Needed: the link between a drive shaft and the aluminium sprocket of a rubber track. Yearly number: 200.

- Shaft: 25 mm, with an 8 × 7 × 32 round-ended key that stands 3 mm proud. A shoulder stops the part at the sprocket's inner face.
- Sprocket: 40 mm bore, 30 mm long. Its outer face has six M6 threads on a 60 mm circle.
- The outer face lies in a recess of 82 mm diameter.
- A washer and screw in the shaft's end hold the part axially; the shaft ends 37.5 mm from its shoulder.
- Torque: 60 N m steady, 120 N m peak, in both directions.
- The sprocket must run true to the shaft and come off without disturbing the shaft's bearings.
- Mud and water get in.

At 120 N m the key presses with 120 / 0.0125 = 9,600 N. On 24 mm of straight flank and 3 mm of height that is 133 MPa, and it reverses, so the keyway belongs in steel rather than in the sprocket's aluminium. I use C45.

The hub is turned: a 39.95 mm pilot, 30 mm long, and a flange 78 × 8 mm. The flange leaves 2 mm all round in the recess. Pilot, flange face and bore are cut in one chucking, which makes the sprocket run true. The keyway is then broached right through, with 3.7 mm of wall outside its corners.

Six 6.6 mm holes take the screws, each with 120 / 0.030 / 6 = 670 N at the peak. The hub is 38 mm long, 0.5 mm more than the shaft, so the end washer clamps the hub and not the shaft.

CAD program (FreeCAD, mm):

```python
"""Sprocket hub. z runs outward from the middle of the sprocket's bore, so the shaft's shoulder is at z = -15."""

import math
import FreeCAD as App
import Part
from FreeCAD import Vector

CLEAR = {3: 3.4, 4: 4.5, 5: 5.5, 6: 6.6, 8: 9, 10: 11}  # clearance holes
EDGE = 0.5


def polar(radius, angle):
    return (radius * math.cos(math.radians(angle)), radius * math.sin(math.radians(angle)))


def circle_of(radius, count, first=0):
    return [polar(radius, first + 360 * k / count) for k in range(count)]


DISC_HALF = 15
HUB_D, HUB_FLANGE, HUB_FLANGE_T, HUB_SCREWS = 40, 78, 8, circle_of(30, 6)
SHAFT_D = 25
HUB_KEY = (8, 7, 32, 4, 309)


def contour(*points):
    """The half section of a turned piece, from (radius, z) points."""
    corners = [Vector(x, 0, z) for x, z in points]
    return Part.Face(Part.makePolygon(corners + corners[:1]))


def holes(d, spots, reach=40):
    """Cutters for holes along z, to reach on both sides of the XY plane."""
    return [Part.makeCylinder(d / 2, 2 * reach, Vector(x, y, -reach)) for x, y in spots]


r, top = HUB_D / 2 - 0.025, DISC_HALF + HUB_FLANGE_T
bore, rim = SHAFT_D / 2, HUB_FLANGE / 2
hub = contour(
    (bore + EDGE, -DISC_HALF),
    (r - 1, -DISC_HALF),
    (r, -DISC_HALF + 1),
    (r, DISC_HALF),
    (rim - EDGE, DISC_HALF),
    (rim, DISC_HALF + EDGE),
    (rim, top - EDGE),
    (rim - EDGE, top),
    (bore + EDGE, top),
    (bore, top - EDGE),
    (bore, -DISC_HALF + EDGE),
).revolve(Vector(0, 0, 0), Vector(0, 0, 1), 360)
hub = hub.cut(holes(CLEAR[6], HUB_SCREWS))
keyway = Part.makeBox(bore + 3.3, HUB_KEY[0], top + DISC_HALF, Vector(0, -HUB_KEY[0] / 2, -DISC_HALF))
hub = hub.cut(keyway)

result = hub
Part.show(result)
```
